On a pool robot a turret turns half a turn at each reversal. A post on the cover stops it by catching a polycarbonate tab on the turret's paddle, and lets go when the paddle rises. In mm: y outward from the turret's axis, x sideways, z above the floor.

- The tab arrives from +x, at y up to 112, and should stop near x 0. Its lower edge is at z 154.5 with the paddle laid back, and at z 159.3 with it fully forward.
- Turning parts sweep everything above z 149 out to radius 102.
- Cover pocket: floor z 123; half width 15.75 at its inner end, y 84, narrowing to about 10.7 at y 116. The cover round it falls from z 143 to z 130.
- A 3.5 hole through the pocket's floor at x 0, y 93.
- The tab pushes with about 1 N and must slide off upward easily.

60,000 a year; wet, chlorinated, in the sun.

Only two weak floats lift the tab off the post, so friction decides the material: acetal, moulded.

The post's height is boxed in. At z 157.8 it overlaps the laid-back tab by 3.3 mm and clears the fully forward one by 1.5 mm. Its upright starts at y 104.5, 2.5 mm outside the turning parts, and gives the tab 7.5 mm of radial contact. The stop face is at x -0.3.

The upright is 3.3 mm thick. A push of 1 N hardly stresses it, so the thickness is there for knocks in handling, as is the gusset that spreads it into the foot on both sides.

The foot fills the pocket, and its top slopes with the cover. It is cored out from below to walls of about 2.2 mm so that it doesn't sink, and keeps a boss at y 93 for a thread-forming screw from under the cover.

The model, in CadQuery:

```python
"""Stop post."""

from math import radians, tan
import cadquery as cq

DRAFT = 1  # degrees, in the foot's hollow and on the gusset
FINE = 0.6  # degrees, on the foot's outside and the boss, and in the screw's hole
PILOT_D = 2.3
BOSS_D = 6.4
POST_PLATE, POST_FLOOR, POST_SCREW_Y = [(15, 85), (10, 115.5)], 123, 93
POST_TOP, POST_FACE, POST_T, POST_Y = 157.8, -0.3, 3.3, (104.5, 116.5)


def foot(inset, r, taper):
    """The plate's outline moved inward, its corners rounded by r, extruded up from the floor."""
    outline = POST_PLATE + [(-x, y) for x, y in reversed(POST_PLATE)]
    return (
        cq.Workplane("XY", origin=(0, 0, POST_FLOOR))
        .polyline(outline)
        .close()
        .offset2D(-inset - r)
        .offset2D(r)
        .extrude(25, taper=taper)
    )


def slope(down):
    """Everything above the foot's sloping top, lowered by down."""
    (_, y0), (_, y1) = POST_PLATE
    return (
        cq.Workplane("YZ", origin=(-30, 0, 0))
        .polyline([(y0 - 10, 148.5 - down), (y1 + 10, 126 - down), (y1 + 10, 170), (y0 - 10, 170)])
        .close()
        .extrude(60)
    )


def cone(d0, d1, height):
    """A drafted round on the screw's axis, from the floor up."""
    return cq.Solid.makeCone(d0 / 2, d1 / 2, height, cq.Vector(0, POST_SCREW_Y, POST_FLOOR), cq.Vector(0, 0, 1))


inner, outer = POST_Y
blade = (
    cq.Workplane("YZ", origin=(-8, 0, 0))
    .polyline([(inner - 8, 137.5), (inner - 1, 141), (inner, POST_TOP), (outer - 1.5, POST_TOP), (outer - 1.2, 129.5)])
    .close()
    .extrude(12)
)
for y, z, r in [(inner - 1, 141, 6), (inner, POST_TOP, 2), (outer - 1.5, POST_TOP, 5)]:
    blade = blade.edges("|X").edges(cq.selectors.NearestToPointSelector((-2, y, z))).fillet(r)

web = (
    cq.Workplane("XZ", origin=(0, 125, 0))
    .polyline([
        (POST_FACE + 0.5, 125),
        (POST_FACE, POST_TOP + 1),
        (POST_FACE - POST_T, POST_TOP + 1),
        (POST_FACE - POST_T - 0.5, 125),
    ])
    .close()
    .extrude(35)
)

gusset = (
    cq.Workplane("XZ", origin=(0, 116, 0))
    .polyline([(-9.3, 131), (7, 131), (POST_FACE - 0.5, 143), (POST_FACE - POST_T + 0.5, 148)])
    .close()
    .extrude(8)
)
gusset_sides = cq.Workplane("XY", origin=(0, 111.9, 130)).rect(30, 2.4).extrude(20, taper=DRAFT)

boss_d = BOSS_D + 0.3
hollow = (
    foot(2.2, 1, DRAFT)
    .cut(slope(2.4))
    .cut(cone(boss_d - 2 * 20 * tan(radians(FINE)), boss_d, 20))
)

pilot_d = PILOT_D + 0.1
result = (
    foot(0, 1.8, FINE)
    .cut(slope(0))
    .union(blade.intersect(web))
    .union(gusset.intersect(gusset_sides))
    .cut(hollow)
    .cut(cone(pilot_d, pilot_d - 2 * 13.5 * tan(radians(FINE)), 13.5))
)
```
